If a drive link breaks, a motion platform's deck falls onto rubber stops. This piece holds the left stop up from the floor frame.

- It stands on a 2 mm steel floor sheet whose top is the datum, z = 0.
- It carries a 56 mm square, 10 mm thick seat plate for the stop. The plate's underside is at z = 132 mm.
- The stop's axis is 20 mm from the inner face of a 50 mm high frame rail, which can steady the piece.
- Load: allow 13 kN straight down along the stop's axis, rarely.
- Dry indoor use; 60 needed a year.

The load is a plain push along one axis, so a short length of square tube is enough: S235, sawn square at both ends, 132 mm long.

The 40 mm section follows from the rail. Centred under the stop, its side just touches the rail's face 20 mm away, so it can be welded there as well as to the sheet. That keeps the push from resting on 2 mm sheet alone. The seat plate overhangs by 8 mm all round, which leaves a ledge for its weld.

With a 2 mm wall the section is about 297 mm², and 13,000 / 297 = 44 MPa. At 132 mm long the tube is far too stocky to buckle. It needs no holes or further machining.

The model, in OpenSCAD:

```openscad
// Side post.

$fn = 96;

TUBE_WALL = 2;  // square tubes
TUBE_R = 3;
PAD_T = 3;
SHEET_T = 2;
FRAME_Z = PAD_T + SHEET_T;
HEAD_T = 10;
LEFT_BUFFER_Z = 147;
POST = 40;

module rounded_rectangle(w, h, r) {
    offset(r = r)
        square([w - 2 * r, h - 2 * r], center = true);
}

// A sawn tube along x about its middle, w wide and h high.
module tube(w, h, length, wall = TUBE_WALL) {
    rotate([90, 0, 90])
        linear_extrude(height = length, center = true)
            difference() {
                rounded_rectangle(w, h, TUBE_R);
                rounded_rectangle(w - 2 * wall, h - 2 * wall, TUBE_R - wall);
            }
}

tube(POST, POST, LEFT_BUFFER_Z - HEAD_T - FRAME_Z);
```
